One part should take the drive from the last pinion of a micro servo and carry it out to the steering arm. Heights are from the underside of its teeth.

- Pinion, 6.0 away: 8 teeth, module 0.35, shift 0.55, face from -0.3 to 2.5; reduction 3.25:1.
- Ball bearing 5 x 8 x 2, from 3.4 to 5.4, inner ring 6 across outside.
- From below, a hardened 1.5 shaft is pressed in by 3.2; it turns a sensor, and runs in a bush from -7.2 to -2.4 that shares the side load with the bearing. Another gear turns on it; that gear's end, at -0.1, takes the output's downward thrust.
- Cover: 9.8 bore up to 2.4; above it an arc slot, up to 3.4 and out to radius 4.9, whose 0.75 round corners have their centres 99 degrees each way from the side opposite the pinion. Travel must end at 95. The cover's exit, 5.4 across, ends at 6.1.
- Arm: micro servo spline, 20 teeth, 4.9 across at 5.5, tapering 1 degree a side up to 9.9, held by an M2 screw that enters the end by 2.7.

Knocks reach 0.44 N m. 100,000 a year.

Teeth, stop, journal and spline in one piece mean no joint between them has to carry the 0.44 N m. Metal injection moulding forms them together, in 16MnCr5, whose teeth can be case-hardened for the 97 N at the mesh.

- 26 teeth follow from the ratio; a shift of -0.41 suits the 6.0 centres. The face is 2.2, and the underside is cored out to a 1.2 web, which saves mass and evens the section for sintering.
- The stop lug stands 1 high on the gear. Its corners have the slot's 0.75 radius, with centres 4 degrees each side, so it stops at 95.
- A 5.8 shoulder meets the bearing's inner ring only. The journal is 5.005, a light press, and is ground.
- The socket is 1.48, 0.02 tight on the shaft, and is kept free of hard case so that it does not crack.
- The M2 thread is 3.4 deep; 2.5 of solid metal remains between its drilled hole and the socket.

CAD program (CadQuery, mm):

```python
"""Output gear. The solid's z = 0 is the underside of its teeth; the z_ names and spline_sketch count from the servo's base, z_output lower."""

import cadquery as cq
from math import acos, cos, hypot, pi, radians, sin, sqrt, tan

draft_angle = 1
z_high_seam = 18.5
pin_pad_h = 0.2
horn_screw_d = 2
horn_screw_pitch = 0.4
module, wheel, wheel_shift = 0.35, 26, -0.41
pressure_angle = 20
backlash = 0.015  # off each tooth: 0.03 a mesh
bearing_press = 0.005
shaft_press = 0.02
shaft_d = 1.5
end_play, wheel_gap = 0.1, 0.3  # of each stack of gears; between wheels that overlap
gear_a_z, gear_a_wheel_w = z_high_seam + pin_pad_h, 0.8
gear_b_z, gear_b_length = gear_a_z + gear_a_wheel_w + wheel_gap, 2.6
rim_lead_in, core_stock = 0.15, 0.1  # the chamfer of a bore with a thin rim; a side, in the moulded bores
z_output = gear_b_z + gear_b_length + end_play
output_w, output_hub_d, output_web, output_rim_d = 2.2, 3.6, 1.2, 6.2
shoulder_d, finish_stock = 5.8, 0.1
spline_teeth, spline_d, spline_root_d, z_spline_end = 20, 4.9, 4.45, 32.4  # 20-tooth micro servo spline
socket_d, socket_depth = shaft_d - shaft_press, 3.2  # the sensor shaft is pressed in to the floor; the socket is left soft
output_tap_depth, output_drill_depth = 3.4, 4.2
stop_inner, stop_outer, stop_half_angle, stop_h = 3, 4.15, 4, 1  # the stop lug, to the centres of its corners
stop_corner_d = 1.5  # the lug's corners match those that the cutter leaves in its slot
bearing_bore = 5
bearing_w = 2
z_bearing = 25.9
bearing_relief = 0.1
z_spline = z_bearing + bearing_w + bearing_relief
slope = tan(radians(draft_angle))


def tip_d(module, teeth, x):
    return module * (teeth + 2 + 2 * x)


def tooth_half_angle(module, teeth, x, r):
    """Half the angle that a tooth takes up at radius r, in radians."""
    alpha = radians(pressure_angle)
    at_r = acos(min(module * teeth / 2 * cos(alpha) / r, 1))
    return (pi / 2 + 2 * x * tan(alpha) - backlash / module) / teeth + tan(alpha) - alpha - tan(at_r) + at_r


def gear_sketch(module, teeth, x):
    """Involute teeth with profile shift x, one of them on +x; the roots are rounded within the tips' clearance."""
    tip, root, base = tip_d(module, teeth, x) / 2, module * (teeth / 2 - 1.25 + x), module * teeth / 2 * cos(radians(pressure_angle))
    foot = root + module / 4
    middle = hypot(base, sqrt(tip * tip - base * base) / 2)

    def flank(r, side, tooth):
        angle = 2 * pi * tooth / teeth + side * tooth_half_angle(module, teeth, x, r)
        return r * cos(angle), r * sin(angle)

    sketch = cq.Workplane("XY").moveTo(*flank(foot, -1, 0))
    for k in range(teeth):  # one tooth and the gap after it
        sketch = (
            sketch.lineTo(*flank(base, -1, k))
            .threePointArc(flank(middle, -1, k), flank(tip, -1, k))
            .threePointArc(flank(tip, 0, k), flank(tip, 1, k))
            .threePointArc(flank(middle, 1, k), flank(base, 1, k))
            .lineTo(*flank(foot, 1, k))
            .threePointArc(flank(root, 0, k + 0.5), flank(foot, -1, k + 1))
        )
    return sketch.close()


def spline_sketch(z):
    """The output spline's section at height z; it tapers toward its end."""
    less = (z - z_spline) * slope
    corners = [(d / 2 - less, 2 * pi * (k + part) / spline_teeth) for k in range(spline_teeth) for d, part in ((spline_d, -0.1), (spline_d, 0.1), (spline_root_d, 0.42), (spline_root_d, 0.58))]
    return cq.Workplane("XY", origin=(0, 0, z - z_output)).polyline([(r * cos(a), r * sin(a)) for r, a in corners]).close()


def stop_sketch(half_angle):
    """A sector with round corners: the output gear's stop lug, or the slot in the turret that it sweeps."""
    c, s = cos(radians(half_angle)), sin(radians(half_angle))
    return (
        cq.Workplane("XY")
        .moveTo(stop_inner * c, -stop_inner * s)
        .lineTo(stop_outer * c, -stop_outer * s)
        .threePointArc((stop_outer, 0), (stop_outer * c, stop_outer * s))
        .lineTo(stop_inner * c, stop_inner * s)
        .threePointArc((stop_inner, 0), (stop_inner * c, -stop_inner * s))
        .close()
        .offset2D(stop_corner_d / 2, "arc")
    )


machined = True

stock = 0 if machined else finish_stock

# cored out to a web
core = (
    cq.Workplane("XY").circle(output_rim_d / 2).extrude(output_w - output_web, taper=3)
    .cut(cq.Workplane("XY").circle(output_hub_d / 2).extrude(output_w - output_web, taper=-3))
)
lug = (
    stop_sketch(stop_half_angle).extrude(stop_h)
    .intersect(cq.Workplane("XY").circle(tip_d(module, wheel, wheel_shift) / 2).extrude(stop_h))
    .translate((0, 0, output_w))
)
shoulder = (
    cq.Workplane("XY", origin=(0, 0, output_w))
    .circle(shoulder_d / 2)
    .extrude(z_bearing - z_output - output_w)
)
journal = (
    cq.Workplane("XY", origin=(0, 0, z_bearing - z_output))
    .circle((bearing_bore + bearing_press) / 2 + stock)
    .extrude(z_spline - z_bearing)
)
spline = cq.Solid.makeLoft([spline_sketch(z).val() for z in (z_spline, z_spline_end)], True)

gear = (
    gear_sketch(module, wheel, wheel_shift).extrude(output_w)
    .cut(core)
    .union(lug)
    .union(shoulder)
    .union(journal)
    .union(cq.Workplane(obj=spline))
)
if machined:
    gear = (
        gear.cut(cq.Workplane("XY").circle(socket_d / 2).extrude(socket_depth))
        .cut(cq.Workplane(obj=cq.Solid.makeCone(socket_d / 2 + rim_lead_in, socket_d / 2, rim_lead_in)))
        .faces(">Z").workplane(origin=(0, 0, 0))
        .cboreHole(horn_screw_d - horn_screw_pitch, horn_screw_d, output_tap_depth, output_drill_depth)
    )
else:
    gear = gear.cut(cq.Workplane("XY").circle(socket_d / 2 - core_stock).extrude(output_w, taper=draft_angle))

result = gear
```
